This piece fills a window in the nose of a pool robot's deck and holds two ultrasonic sensors, which look straight ahead. Positions in mm from the boat's centre line (x), amidships (y, aft positive) and keel (z).

- Window: lower edge at z 178.5 from x 76 to 163, upper edge at z 206.5 from x 81 to 154, corners rounded 5 to 12. These sizes hold at y −220; from there the window opens toward the bow by 0.5° a side. The deck's skin there is 3 thick and curved.
- Each sensor sits in a rubber sleeve, 23.4 across at its mouth and 23.0 at its back, ending 16 behind the mouth's centre. The mouths are at x 94.5, y −242 and x 139.5, y −234.8, both at z 193.
- The sleeves are pushed in from the front, must not slip through, and need their backs open for the leads.
- A sensor board's housing begins at y −213.
- Knocks from outside must not push the piece in or out of line.
- Sun and pool water; 50,000 a year.

It shows beside the deck and stands in the same sun, so it is injection moulded in ASA. Its plate fills the window and follows the nose's curve, with its face 0.6 mm below the deck's skin.

Behind the skin a flange reaches 1.2 to 1.3 mm past the window all round. The piece goes in from inside and is bonded there. The flange sets its depth; inward, only the bond holds it.

Each sleeve gets a tube. Its bore is 22.4 mm at the back and opens by 1° a side to about 23.0 mm at the mouth, so the rubber is squeezed by roughly 0.4 to 0.6 mm and holds by itself. At the back a lip 1.6 mm thick stops the sleeve, and a 17 mm hole in it passes the leads. The deeper tube ends at y −217, which leaves 4 mm to the board's housing. Both bores run fore and aft, so the cores that form them pull one way.

The part in build123d (millimetres):

```python
"""Left bezel."""

import math
from functools import cache
from build123d import *

WALL = 3.0  # large shells
DRAFT = 0.7
CREASE = [(0, -246, 5), (60, -244.5, 5), (105, -241, 6), (137, -236, 8), (158, -228, 13), (173, -212, 17), (183, -186, 16), (189, -148, 14), (192, -83, 12), (192, 15, 9),
          (189, 105, 6), (185, 175, 3.5), (179, 209, 3), (167, 229, 3), (148, 242, 3), (118, 249, 3), (62, 253, 3), (0, 254, 3)]
CREASE_PLANE = (196, 0.06)
CROWN = [(186, -237.5, 250.5, (201.5, 0.072), 1.8), (173, -220, 242, (204.5, 0.083), 2.4), (157, -198, 229, (206, 0.091), 2.9), (136, -172, 210, (205, 0.095), 0)]
SKIRT_FOOT = 100
SENSORS = [(94.5, -242, 38), (139.5, -234.8, 58)]  # x, y of the mouth, turn of the sleeve's slanted mouth
SENSOR_Z = 193
SLEEVE_D = 23
BEZEL = [(76, 178.5, 6), (163, 178.5, 5), (154, 206.5, 12), (81, 206.5, 11)]


def tan(degrees):
    return math.tan(math.radians(degrees))


def spot(axis, u, v, w):
    """The point at w on an axis; u and v are the other two coordinates, in the order x, y, z."""
    return Vector(*{"x": (w, u, v), "y": (u, w, v), "z": (u, v, w)}[axis])


def outline(axis, corners, w, grow=0.0):
    """A closed wire through corners (u, v) or (u, v, radius), moved outward by grow."""
    points = [Vector(c[0], c[1]) for c in corners]
    hand = math.copysign(1, sum(a.cross(b).Z for a, b in zip(points, points[1:] + points[:1])))
    runs = []
    for k, (corner, here) in enumerate(zip(corners, points)):
        into, out = (here - points[k - 1]).normalized(), (points[(k + 1) % len(points)] - here).normalized()
        turn = math.atan2(into.cross(out).Z, into.dot(out))
        here += Vector(into.Y + out.Y, -into.X - out.X) * (hand * grow / (1 + into.dot(out)))
        if len(corner) == 2:
            runs.append([here])
            continue
        radius = max(corner[2] + grow * hand * math.copysign(1, turn), 0.2)
        leg = radius * math.tan(abs(turn) / 2)
        runs.append([here - into * leg, here + (out - into).normalized() * (radius / math.cos(turn / 2) - radius), here + out * leg])
    runs = [[spot(axis, p.X, p.Y, w) for p in run] for run in runs]
    edges = []
    for run, following in zip(runs, runs[1:] + runs[:1]):
        edges += [Edge.make_three_point_arc(*run)] if len(run) == 3 else []
        edges.append(Edge.make_line(run[-1], following[0]))
    return Wire(edges)


def prism(axis, corners, start, end, draft=0.0, grow=0.0):
    """An outline extruded along an axis; draft narrows it toward its end."""
    first = outline(axis, corners, start, grow)
    if not draft:
        return Solid.extrude(Face(first), spot(axis, 0, 0, end - start))
    return Solid.make_loft([first, outline(axis, corners, end, grow - abs(end - start) * tan(draft))], ruled=True)


def post(axis, u, v, d, start, end, draft=0.0):
    """A round post of diameter d at its start; draft narrows it toward its end."""
    plane, length = Plane(spot(axis, u, v, start), z_dir=spot(axis, 0, 0, end - start)), abs(end - start)
    return Solid.make_cone(d / 2, d / 2 - length * tan(draft), length, plane) if draft else Solid.make_cylinder(d / 2, length, plane)


def level(plane, y):
    return plane[0] - plane[1] * y


def ring(points):
    """A closed smooth wire, symmetric about x = 0, through the points of its left half."""
    run = [0.0]
    for a, b in zip(CREASE, CREASE[1:]):
        run.append(run[-1] + math.dist(a[:2], b[:2]))
    halves = [(points, 1), ([Vector(-p.X, p.Y, p.Z) for p in points], -1)]
    return Wire([Edge.make_spline(half, [Vector(way, 0, 0), Vector(-way, 0, 0)], parameters=run, scale=False) for half, way in halves])


def crease_points(inset):
    """Points of the crease moved inward, each with the way in which the skirt falls from it."""
    plan = [Vector(x, y) for x, y, _ in CREASE]
    plan = [Vector(-plan[1].X, plan[1].Y), *plan, Vector(-plan[-2].X, plan[-2].Y)]
    for before, here, after, (_, _, lean) in zip(plan, plan[1:], plan[2:], CREASE):
        way = ((here - before).normalized() + (after - here).normalized()).normalized()
        out = Vector(way.Y, -way.X)
        p = here - out * (inset * 0.96)
        yield Vector(p.X, p.Y, level(CREASE_PLANE, p.Y) - 0.35 * inset), out * tan(lean) - Vector(0, 0, 1)


@cache
def skirt(inset=0.0):
    """The superstructure from under the hulls' tops up to the crease."""
    points = list(crease_points(inset))
    return Solid.make_loft([ring([p + fall * (p.Z - SKIRT_FOOT) for p, fall in points]), ring([p for p, _ in points])], ruled=True)


@cache
def cabin(inset=0.0):
    """Skirt and crown as one body."""
    half, nose, stern = max(c[0] for c in CREASE), CREASE[0][1], CREASE[-1][1]
    rings = [ring([p for p, _ in crease_points(inset)])]
    for (wide, fore, aft, plane, droop), share in zip(CROWN, (0.55, 0.25, 0.1, 0)):
        wide, fore, aft = wide - share * inset, fore + share * inset, aft - share * inset
        plan = [(x * wide / half, fore + (y - nose) * (aft - fore) / (stern - nose)) for x, y, _ in CREASE]
        rings.append(ring([Vector(x, y, level(plane, y) - droop * (x / wide) ** 2 - inset * math.sqrt(1 - share**2)) for x, y in plan]))
    below, above = skirt(inset).faces().sort_by(Axis.Z), Solid.make_loft(rings).faces().sort_by(SortBy.AREA)
    return Solid(Shell(below[:-1] + above[:-1]))


@cache
def make_left_bezel():
    with BuildPart() as bezel:
        add([prism("y", BEZEL, -215, -270, grow=-0.02) & cabin(0.6), prism("y", BEZEL, -215, -270, grow=1.4) & cabin(WALL + 0.05)])
        add(cabin(WALL + 1.2), mode=Mode.SUBTRACT)
        for x, y, _ in SENSORS:
            add(post("y", x, SENSOR_Z, SLEEVE_D + 2.2, y + 17.6, y - 12, -DRAFT) & cabin(WALL / 2))
            add([post("y", x, SENSOR_Z, SLEEVE_D - 0.6, y + 16, y - 14, -1), post("y", x, SENSOR_Z, SLEEVE_D - 6, y + 15, y + 19)], mode=Mode.SUBTRACT)
    return bezel.part


result = make_left_bezel()
```
